Design the joint between a drone's landing strut and its skid, so that the skid comes off for transport without tools.

Datum: the skid's axis, at mid-length. The skid is a 10 mm tube with a 2.2 mm hole straight across its middle, and stays with your part. The strut is a flat-oval tube, 30 x 15 outside with a 1 mm wall. It's square to the skid, its 30 mm side runs along the skid, and its sawn end stands 10 mm from the datum. In one narrow edge, 26 mm up, is a 3.4 mm hole for a hand-turned M3 x 8 screw.

The leg leans 18° from upright, and a hard landing puts 116 N on it. The ground is 7.5 mm below the skid's axis. Expect mud and wet grass. We build 120 a year.

The shape is a T with a tang inside the strut, a shoulder under its end and a sleeve round the skid. Milling that would take several set-ups; sintered PA12 gives it in one piece and doesn't rust.

Along the strut the load is 116 x cos 18° = 110 N. It goes through the strut's end, 74 mm² of wall, onto the shoulder: 1.5 MPa. The tang has 0.15 mm play all round and reaches 45 mm up, so 35 mm sits inside the strut; a 1 mm chamfer starts it.

The sleeve is 52 mm long and 13 mm across, with 14 mm collars 8 mm long at its ends, where the skid pries hardest. That leaves 0.5 mm to the ground. Its 10.3 mm bore leaves room for adhesive, and a 2.4 mm cross hole takes a pin through the skid.

A thread in nylon would wear with repeated use, so the M3 screw gets a 4 mm bore for a brass insert, sunk clear of the strut's wall.

The model, in CadQuery:

```python
"""T-joint. With its knurled screw out, the skid comes off the strut."""

import cadquery as cq

CLEAR = {2: 2.4, 2.5: 2.9, 3: 3.4}
STRUT_W = 30
STRUT_T = 15
STRUT_WALL = 1
STRUT_FROM = 10
SKID_D = 10
TEE_D = 13
TEE_L = 52
TEE_COLLAR_D = 14
TEE_COLLAR_L = 8
TEE_SCREW_Z = 26
TANG_TOP, TANG_PLAY, TEE_PLAY, INSERT, INSERT_SUNK = 45, 0.15, 0.3, (4, 4), 1.6
TEE_SCREW = cq.Workplane("XZ", origin=(0, -STRUT_W / 2, TEE_SCREW_Z))


def bore(d, depth):
    return TEE_SCREW.circle(d / 2).extrude(-depth)


inside = 2 * STRUT_WALL + 2 * TANG_PLAY
tang = (
    cq.Workplane("XY")
    .slot2D(STRUT_W - inside, STRUT_T - inside, 90)
    .extrude(TANG_TOP)
    .faces(">Z")
    .edges()
    .chamfer(1)
)
collars = (
    cq.Workplane("XZ", origin=(0, TEE_L / 2, 0))
    .circle(TEE_COLLAR_D / 2)
    .extrude(TEE_COLLAR_L)
    .mirror("XZ", union=True)
)
tee = (
    cq.Workplane("XY")
    .slot2D(STRUT_W, STRUT_T, 90)
    .extrude(STRUT_FROM)
    .union(tang)
    .union(cq.Workplane("XZ").circle(TEE_D / 2).extrude(TEE_L / 2, both=True))
    .union(collars)
    .cut(cq.Workplane("XZ").circle((SKID_D + TEE_PLAY) / 2).extrude(TEE_L, both=True))
    .cut(bore(INSERT[0], INSERT_SUNK + INSERT[1]))
    .cut(bore(CLEAR[3], STRUT_W / 2))
    .cut(cq.Workplane("YZ").circle(CLEAR[2] / 2).extrude(STRUT_T, both=True))
)

result = tee
```
